A long post carries the ball joint of a robot's levelling rod. It stands on the flat side of an aluminium lever, and this part ties the two together from the other side.

- The lever is 20 mm thick there, with a reamed 12 mm hole.
- The post's foot is flat, 32 mm across, and has an M10 thread 22 mm deep.
- The rod pulls or pushes across the post with up to 1 kN, 120 mm from the lever's face.
- The post must stay square to the lever and must not work loose as the load reverses.
- It is tightened from the lever's free side with a hexagon key, while a spanner holds the post.
- 120 a year, in a paint shop.

The rod tips the post with 1 kN × 120 mm = 120 N m. Only clamping can resist that, so the pin acts as a bolt that also locates. With 20 kN in the thread, the 32 mm foot would tip right over at 20 × 16 = 320 N m, but its edge starts to lift at 20 × (32² + 12²) / (8 × 32) = 91 N m. So as drawn, the joint opens and shuts as the full load reverses, and can work loose. To stay shut it needs 120 / 4.56 = 26 kN, which brings the 7.75 mm neck of the M10 thread close to yield as it is tightened. Before the pin is made, its thread and the post's must become M12, its head 8 mm thick with an 8 mm socket, and the last 10 mm of the post 40 mm across, for which the lever's 44 mm eye has room. Tightened to 30 kN, with about 70 N m, the foot then stays down up to 30 × (40² + 12²) / (8 × 40) = 164 N m. A torque wrench can leave a quarter less in the thread, which still holds 123 N m.

A shank of 11.98 mm fits the reamed hole. It ends 17 mm under the head, 3 mm short of the post's foot, so the foot bears on the lever and never on the shank. The M10 end reaches 19 mm into the post, nearly twice its diameter.

The head is 28 mm across and 4 mm thick, which spreads the clamping over the aluminium. Its 6 mm hexagon socket runs on into the shank, since the head alone is too thin for it. The pin is turned from quenched and tempered 42CrMo4, broached and zinc-plated.

The model, in CadQuery:

```python
"""Front pin."""

from math import radians, sqrt, tan
import cadquery as cq

BELL_PLATE = 20
PIN_D = 12
PITCH = {3: 0.5, 4: 0.7, 5: 0.8, 6: 1, 8: 1.25, 10: 1.5, 12: 1.75, 16: 2}


def stud(m, z, length):
    """The profile of a thread that stands on a shoulder at z, with its relief and lead."""
    root, relief = m / 2 - 0.75 * PITCH[m], 2 * PITCH[m]
    lead = m / 2 - root
    return [
        (root, z),
        (root, z + relief),
        (m / 2, z + relief + lead),
        (m / 2, z + length - lead),
        (root, z + length),
        (0, z + length),
    ]


PIN_R = PIN_D / 2 - 0.01
PIN_HEAD = 4
PIN_SOCKET_D, PIN_SOCKET_DEPTH = 6, 6  # for a hexagon key
POST_STUD = 22
FRONT_PIN_PROFILE = [
    (0, -PIN_HEAD),
    (14 - 1, -PIN_HEAD),
    (14, -PIN_HEAD + 1),
    (14, 0),
    (PIN_R, 0),
    (PIN_R, BELL_PLATE - 3 - 0.5),
    (PIN_R - 0.5, BELL_PLATE - 3),
    *stud(10, BELL_PLATE - 3, POST_STUD),
]

pin = cq.Workplane("XZ").polyline(FRONT_PIN_PROFILE).close().revolve(360, (0, 0), (0, 1))

# the socket's drill runs on past the hexagon, and ends in its point
core = PIN_SOCKET_D / 2 - 0.1
end = PIN_SOCKET_DEPTH + 1.5 - PIN_HEAD
drill = (
    cq.Workplane("XZ")
    .polyline([(0, -PIN_HEAD), (core, -PIN_HEAD), (core, end), (0, end + core * tan(radians(20)))])
    .close()
    .revolve(360, (0, 0), (0, 1))
)

hexagon = (
    cq.Workplane("XY", origin=(0, 0, -PIN_HEAD))
    .polygon(6, 2 * PIN_SOCKET_D / sqrt(3))
    .extrude(PIN_SOCKET_DEPTH)
)

result = pin.cut(hexagon).cut(drill)
```
